An encoder rides on the end of a motor's shaft on its own bearings. Something must stop its body from turning, yet let it follow the shaft lengthwise by up to 0.43 mm, for millions of small movements.

The shaft's axis is the datum. The motor offers two posts with M3 threads at (±44, 0). The encoder's body has two pads with M3 threads at (0, ±23). Posts and pads face each other across the part, on opposite sides of it. A circlip 21.5 mm across turns in the same plane, round the axis. At (0, -32) a lamp's rim, 5.4 across, stands in the way.

Bearing drag, 0.02 N m at most, may turn the body by no more than 0.03 mrad. Stay within a 115 mm circle. It gets warm and may see oil mist. 3,000 a year.

A flat spring does both jobs: thin strip is soft across its face and stiff in its plane. I take hard 301 stainless, 0.38 mm thick, laser-cut, since the outline is fine and needs no forming.

The plan is a rectangle, 89.6 by 47.6. Four windows, 5 mm wide, cut its edges free as beams 1.6 mm wide, each with a screw ear in the middle. Two ears go to the posts and two to the pads, so the beams bend in series. Even if one pair took all 0.43 mm, its half-beams, at least 14 mm long between their fillets, would see at most 3 × 190,000 × 0.38 × 0.43 / 14² = 475 MPa, which hard 301 bears.

Turning the body pulls the beams along their length. I estimate 2,000 N m/rad, to be tested; 0.02 N m then gives 0.01 mrad. The 24 mm centre hole clears the circlip, and the lower ear ends 2 mm short of the lamp.

The model, in build123d:

```python
"""Encoder tether."""

import math
from build123d import *

CLEARANCE = {3: 3.4, 4: 4.5, 5: 5.5, 6: 6.6}
ENCODER_SCREW_R = 44
TETHER_T, TETHER_BEAM = 0.38, 1.6  # four beams: about 5 N/mm along the axis, 300 N/mm across it, 2000 N m a radian about it
TETHER_R = 23  # to the pads of the encoder's body
TETHER_WINDOW, TETHER_WINDOW_LENS = 5, (40, 44)  # width; lengths inside the beams to the posts and to the pads
TETHER_EAR_D, TETHER_BORE = 8, 24


def polar(radius, angle):
    return radius * math.cos(math.radians(angle)), radius * math.sin(math.radians(angle))


def ring_of(count, radius, angle=0):
    return [polar(radius, angle + k * 360 / count) for k in range(count)]


CARRIER_SCREWS = ring_of(2, ENCODER_SCREW_R)
TETHER_SCREWS = ring_of(2, TETHER_R, 90)


def sharp_corners(plan):
    """The vertices of a sketch at which its edges don't run on smoothly."""
    def ways(vertex):
        return [e.tangent_at(end) for e in plan.edges() for end in (0, 1) if (e.position_at(end) - Vector(vertex)).length < 1e-5]
    return [v for v in plan.vertices() if len(two := ways(v)) == 2 and abs(two[0].dot(two[1])) < 0.999]


inset = (TETHER_BEAM + TETHER_WINDOW) / 2
with BuildPart() as tether:
    with BuildSketch() as plan:
        Rectangle(2 * ENCODER_SCREW_R + TETHER_BEAM, 2 * TETHER_R + TETHER_BEAM)
        for radius, angle, length in zip((ENCODER_SCREW_R, TETHER_R), (0, 90), TETHER_WINDOW_LENS):
            with PolarLocations(radius - inset, 2, angle):
                Rectangle(TETHER_WINDOW, length, mode=Mode.SUBTRACT)
        with Locations(*CARRIER_SCREWS, *TETHER_SCREWS):
            Circle(TETHER_EAR_D / 2)
        fillet(sharp_corners(plan), 1)
        with Locations(*CARRIER_SCREWS, *TETHER_SCREWS):
            Circle(CLEARANCE[3] / 2, mode=Mode.SUBTRACT)
        Circle(TETHER_BORE / 2, mode=Mode.SUBTRACT)
    extrude(amount=TETHER_T)

result = tether.part
```
